The first gear of a toy robot's wheel drive sits on the motor's shaft. From the motor's mounting face, the shaft is 1.5 mm thick, knurled to 1.6 mm at its end, and ends at 6.5 mm; the floor of the greased gear case lies at 2.9 mm. It drives an acetal wheel of 44 teeth, module 0.5, 20° pressure angle and profile shift -0.35, whose teeth stand from 3.2 to 4.7 mm on an axis 14 mm away. The motor turns at up to 14,000 rpm and gives at most 1.7 mN m. Two drives a robot make 100,000 a year.

A centre distance of 14 mm at module 0.5 leaves 12 teeth for the pinion. So few teeth would be undercut at 20°, which takes a profile shift of at least 0.30 to avoid. A shift of +0.35 does that and balances the wheel's -0.35, so the distance stays standard.

The tooth force is small: 1.7 mN m / 3 mm = 0.6 N. Moulded nylon bears it, and it runs better against the acetal wheel than acetal on acetal would.

The pinion is 3 mm long, from 3.1 to 6.1 mm. It covers the wheel's teeth with 0.1 mm to spare below and 1.4 mm above, and clears the case floor by 0.2 mm. The extra length gives the press fit more grip.

The bore is 1.47 mm, so the knurl bites in. A chamfer at its mouth starts it straight on the shaft.

CAD program (OpenSCAD, mm):

```openscad
// Motor pinion. Pressed on the knurled end of the motor's shaft.
// The shaft's axis is z, pointing away from the motor, whose mounting face lies at z = 26.6.

$fn = 96;

MODULE = 0.5;
PINION_TEETH = 12;
SHIFT = 0.35;
BACKLASH = 0.1;
MOTOR_PINION = [29.7, 32.7];
MOTOR_SHAFT = 1.5;
eps = 0.01;

// Points of the arc from a through b to c.
function arc(a, b, c, n = 12) =
    let (u = b - a, v = c - a,
         centre = a + [v.y * (u * u) - u.y * (v * v), u.x * (v * v) - v.x * (u * u)] / (2 * cross(u, v)),
         p = a - centre, q = c - centre,
         start = atan2(p.y, p.x), sweep = atan2(cross(p, q), p * q))
    [for (i = [0:n]) centre + norm(p) * [cos(start + sweep * i / n), sin(start + sweep * i / n)]];

// The involute function, in degrees.
function involute(a) = tan(a) * 180 / PI - a;

// Chamfers the mouth, at height z, of a hole that runs up from there.
module lead_in(d, z, size = 0.3) {
    translate([0, 0, z - eps])
        cylinder(h = 2 * size + eps, r1 = d / 2 + size + eps, r2 = d / 2 - size);
}

// Involute teeth of 20 degrees, with a tooth on +x.
module gear_outline(teeth) {
    pressure = 20;
    pitch = MODULE * teeth / 2;
    base = pitch * cos(pressure);
    tip = pitch + MODULE * (1 + SHIFT);
    root = pitch - MODULE * (1.25 - SHIFT);
    half = (MODULE * (PI / 2 + 2 * SHIFT * tan(pressure)) - BACKLASH / 2) / (2 * pitch) * 180 / PI
        + involute(pressure);
    step = 360 / teeth;

    function point(k, r, flank) =
        let (a = k * step + flank * (half - involute(acos(min(base / r, 1)))))
        r * [cos(a), sin(a)];

    polygon([for (k = [0:teeth - 1]) each concat(
        [point(k, root, -1)],
        arc(point(k, base, -1), point(k, (base + tip) / 2, -1), point(k, tip, -1)),
        arc(point(k, tip, 1), point(k, (base + tip) / 2, 1), point(k, base, 1)),
        [point(k, root, 1)]
    )]);
}

module pinion() {
    bore = MOTOR_SHAFT - 0.03;
    height = MOTOR_PINION[1] - MOTOR_PINION[0];

    difference() {
        translate([0, 0, MOTOR_PINION[0]])
            linear_extrude(height)
                gear_outline(PINION_TEETH);
        translate([0, 0, MOTOR_PINION[0] - eps])
            cylinder(h = height + 2 * eps, d = bore);
        lead_in(bore, MOTOR_PINION[0]);
    }
}

pinion();
```
